A transport vehicle carries wafer pods on a box-shaped deck, 690 mm wide. This rail forms the box's upper edge at front and rear. Measure from the deck's top, the rail's outer face and the middle of its length.

- Two corner posts end 20 below the top. Each has a fin, 2 to 7 behind the face, that reaches inward to 309 from the middle.
- Corner blocks 14 square fill the last 14 mm at each end, up to 345.
- The deck sheet is 5 thick and flush with the top; its edge lies 3.3 behind the face. It is held by M3 screws at ±285, 9 behind the face.
- A 2 mm panel closes the box below, flush with the face, its upper edge 20 down. One M4 screw holds it at the middle, 29 down.
- Load: 170 N, spread along the rail.
- Cleanroom, wiped down; 24 a year.

The rail has to hide a sheet's edge, carry the sheet and hold a panel, all along one line. A single extruded section does this, so I saw it from 6063-T6 profile to 662 mm, between the corner blocks, and powder coat it.

- A lip 3 wide and 5 high covers the sheet's edge.
- The body, 14 x 15, carries the sheet and has room for M3 threads 8 deep. Even alone, it sees 170 x 650 / 8 = 13,800 N mm over 525 mm³, or 26 MPa.
- A fin 5 thick hangs 16 below the body, set back 2 so that the panel lies flush. It takes the M4 thread.

The posts have fins in the same plane. The rail's fin is therefore milled back to ±308, which leaves 1 mm to each, while the body runs on and rests on the posts.

The part in CadQuery (millimetres):

```python
"""End deck rail. x runs along it from its middle, y up from the floor, with the deck's top at 810, and z outward from its outer face."""

import cadquery as cq

PITCH = {3: 0.5, 4: 0.7, 5: 0.8, 6: 1, 8: 1.25, 10: 1.5, 12: 1.75, 20: 1.5}
TAP_DRILL = {3: 2.5, 4: 3.3, 5: 4.2, 6: 5, 8: 6.8, 10: 8.5, 12: 10.2, 20: 18.5}
BODY_TOP = 640
PANEL_T = 2
DECK_X, DECK_TOP, DECK_RAIL, DECK_POST, DECK_FIN, DECK_SHEET_T = 345, 810, (14, 20), 20, 16, 5


def tapped(body, plane, spots, m, depth):
    """Blind threads, with the tap drill's hole beyond them."""
    return (
        body.copyWorkplane(cq.Workplane(plane))
        .pushPoints(spots)
        .cboreHole(TAP_DRILL[m], m, depth, depth + 2.5 * PITCH[m])
    )


SECTION = cq.Plane(origin=(0, 0, 0), xDir=(0, 0, -1), normal=(1, 0, 0))  # depth and height
DECK_RAIL_Z, DECK_SHEET_Z = DECK_TOP - DECK_RAIL[1], DECK_TOP - DECK_SHEET_T
DECK_ROWS = (BODY_TOP + 14, DECK_RAIL_Z - 9)
half = DECK_X

depth, low, fin = DECK_RAIL[0], DECK_RAIL_Z - DECK_FIN, PANEL_T + 5
rail = (
    cq.Workplane(SECTION)
    .polyline([
        (PANEL_T, low), (fin, low), (fin, DECK_RAIL_Z), (depth, DECK_RAIL_Z), (depth, DECK_SHEET_Z),
        (3, DECK_SHEET_Z), (3, DECK_TOP), (0, DECK_TOP), (0, DECK_RAIL_Z), (PANEL_T, DECK_RAIL_Z),
    ])
    .close()
    .extrude(half - depth, both=True)
)

# the fin stops short of the posts
fin_end = half - DECK_POST - DECK_FIN - 1
for side in (1, -1):
    rail = rail.cut(
        cq.Workplane("XY")
        .box(half - fin_end, DECK_FIN, depth)
        .translate((side * (half + fin_end) / 2, (low + DECK_RAIL_Z) / 2, -depth / 2))
    )

rail = (
    rail.copyWorkplane(cq.Workplane("XY", origin=(0, 0, -PANEL_T)))
    .pushPoints([(0, DECK_ROWS[1])])
    .hole(4, 5)
)
rail = tapped(
    rail,
    cq.Plane(origin=(0, DECK_SHEET_Z, -9), xDir=(1, 0, 0), normal=(0, 1, 0)),
    [(-(half - 60), 0), (half - 60, 0)],
    3,
    8,
)

result = rail
```
